In a robotic pool cleaner the right drive shaft is lowered into an open slot in the chassis wall. This part then closes the slot above the shaft, so that the pump's 0.03 bar of suction cannot draw water past the filter. Measured from the shaft's axis and the wall's outer face: the wall is 2.9 mm thick at the shaft and 2.3 at its top edge, 62 mm up; the slot is 15 mm wide at its round foot and 17.8 at the top; a hub 13 mm across turns in it; the motor box stands 6 mm inboard. Outside, the slot interrupts a guard ring of radii 59 to 61.7 mm, centred 38 mm ahead of the shaft and 13.5 mm proud, which must be whole again. The body comes down last, its edge 8 to 11 mm outboard on a 62.3 mm arc about the ring's centre. We need 30,000 a year.

The suction on the slot is only about 3 N, so sealing and a quick fit decide the shape. It is one ABS moulding that slides down by hand. A plate 24 x 64 mm and 2.4 thick lies behind the wall, overlaps the slot by 3 mm or more on each side and keeps 0.4 mm from the motor box. Two rails on its face run in the slot with about 0.2 mm of play a side, and a ledge 22 mm wide comes to rest on the wall's top edge.

The missing piece of guard ring is moulded on. It sits 0.8 mm higher than the ring itself, which brings it close under the body's edge, so the body keeps the shutter down and no screw is needed. A half-round notch of 7.1 mm radius clears the turning hub by 0.6 mm.

CAD program (build123d, mm):

```python
"""Right shutter. Slides down the shaft's slot after the box and closes it; the body holds it down.

Origin on the floor at the robot's middle, x to the right, y ahead, z up:
the shaft's axis lies at y = 76, z = 72, and the wall's outer face at x = 146."""

import math
from build123d import *

DRAFT = 1
WHEEL_Y, AXLE_Z = 114, 72
MODULE = 2
RING_TEETH = 50
PINION_TEETH = 12
MESH_R = MODULE * (RING_TEETH - PINION_TEETH) / 2
PINION_Y = WHEEL_Y - MESH_R
CHASSIS_X = 146
CHASSIS_R = 62
RING_X = 159.5
SHUTTER_X, SHUTTER_T = 142.8, 2.4


def tan(degrees):
    return math.tan(math.radians(degrees))


def oblong(w, l, r=0, at=(0, 0)):
    return [(at[0] + i * w / 2, at[1] + k * l / 2, r) for i, k in ((1, -1), (1, 1), (-1, 1), (-1, -1))]


def runs(corners, grow=0, z=0):
    """The straights (two points) and arcs (three) through corners (x, y, radius), anticlockwise, grown outward."""
    points, bends = [Vector(c[0], c[1], z) for c in corners], []
    for k, corner in enumerate(corners):
        a, b = (points[k] - points[k - 1]).normalized(), (points[(k + 1) % len(points)] - points[k]).normalized()
        turn = math.atan2(a.cross(b).Z, a.dot(b))
        out = Vector(a.Y + b.Y, -a.X - b.X).normalized()
        tip, r = points[k] + out * (grow / math.cos(turn / 2)), corner[2] if len(corner) > 2 else 0
        r = r and math.copysign(r, turn) + grow
        lead = r * math.tan(turn / 2)
        bends.append((tip - a * lead, tip - out * (r / math.cos(turn / 2) - r), tip + b * lead) if r else (tip,))
    return [run for bend, after in zip(bends, bends[1:] + bends[:1]) for run in (bend, (bend[-1], after[0])) if len(run) > 1]


def outline(corners, grow=0, z=0):
    return Wire([Edge.make_line(*run) if len(run) == 2 else Edge.make_three_point_arc(*run) for run in runs(corners, grow, z)])


def prism(corners, z0, z1, draft=0, grow=0):
    """An outline at z0, drawn to z1 and narrowing that way by the draft; its faces are planes and cones."""
    ends = [(corners, grow, z0), (corners, grow - abs(z1 - z0) * tan(draft), z1)]
    faces = [Face(outline(*end)) for end in ends]
    if not draft:
        return Solid.extrude(faces[0], (0, 0, z1 - z0))
    for near, far in zip(*[runs(*end) for end in ends]):
        if len(near) == 2:
            faces.append(Face(Wire.make_polygon([*near, *far[::-1]])))
        else:
            arc = Edge.make_three_point_arc(*near)
            axis = Axis(arc.arc_center, (near[1] - near[0]).cross(near[2] - near[1]))
            faces.append(Face.revolve(Edge.make_line(near[0], far[0]), math.degrees(arc.length / arc.radius), axis))
    return Solid(Shell(faces))


def across(corners, x0, x1, draft=0, grow=0):
    """The same for an outline in y and z, drawn along x."""
    return Plane.YZ * prism(corners, x0, x1, draft, grow)


def block(x0, x1, y0, y1, z0, z1):
    return Solid.make_box(abs(x1 - x0), abs(y1 - y0), abs(z1 - z0), Plane((min(x0, x1), min(y0, y1), min(z0, z1))))


def rod(start, end, d, draft=0):
    """A round of diameter d at its start that narrows toward its end by the draft."""
    way = Vector(end) - Vector(start)
    plane = Plane(start, z_dir=way)
    if not draft:
        return Solid.make_cylinder(d / 2, way.length, plane)
    return Solid.make_cone(d / 2, d / 2 - way.length * tan(draft), way.length, plane)


def peg(at, x0, x1, d, draft=0):
    return rod((x0, *at), (x1, *at), d, draft)


def cut(*solids):
    add(list(solids), mode=Mode.SUBTRACT)


def shaft_slot(t=0, draft=0):
    """Right side: the drive shaft comes down this slot when the box is set in."""
    return across([(PINION_Y - 7.5, AXLE_Z - 7.5, 7.3), (PINION_Y + 7.5, AXLE_Z - 7.5, 7.3), (PINION_Y + 9, 140), (PINION_Y - 9, 140)], 138, 165, draft, -t)


def wheel_ring(y, root=CHASSIS_X):
    """Right side: the ring that shields a wheel's inner face."""
    return peg((y, AXLE_Z), root, RING_X, 2 * CHASSIS_R - 0.6, DRAFT) - peg((y, AXLE_Z), root, RING_X, 2 * CHASSIS_R - 6, -DRAFT)


top, back = AXLE_Z + CHASSIS_R, SHUTTER_X - SHUTTER_T
slot = shaft_slot(0.15, 0.6)
rails = (slot - shaft_slot(1.8)) & block(SHUTTER_X, CHASSIS_X - 0.3, 0, WHEEL_Y, AXLE_Z + 8, top)
with BuildPart() as shutter:
    add(across(oblong(24, top + SHUTTER_T - AXLE_Z, at=(PINION_Y, (top + SHUTTER_T + AXLE_Z) / 2)), SHUTTER_X, back))
    add([*rails.solids(), Pos(0, 0, 0.8) * wheel_ring(WHEEL_Y, SHUTTER_X) & slot])
    add(across(oblong(22, 2, at=(PINION_Y, top + 1)), SHUTTER_X, CHASSIS_X - 0.3))
    cut(peg((PINION_Y, AXLE_Z), back, CHASSIS_X, 14.2))

result = shutter.part
```
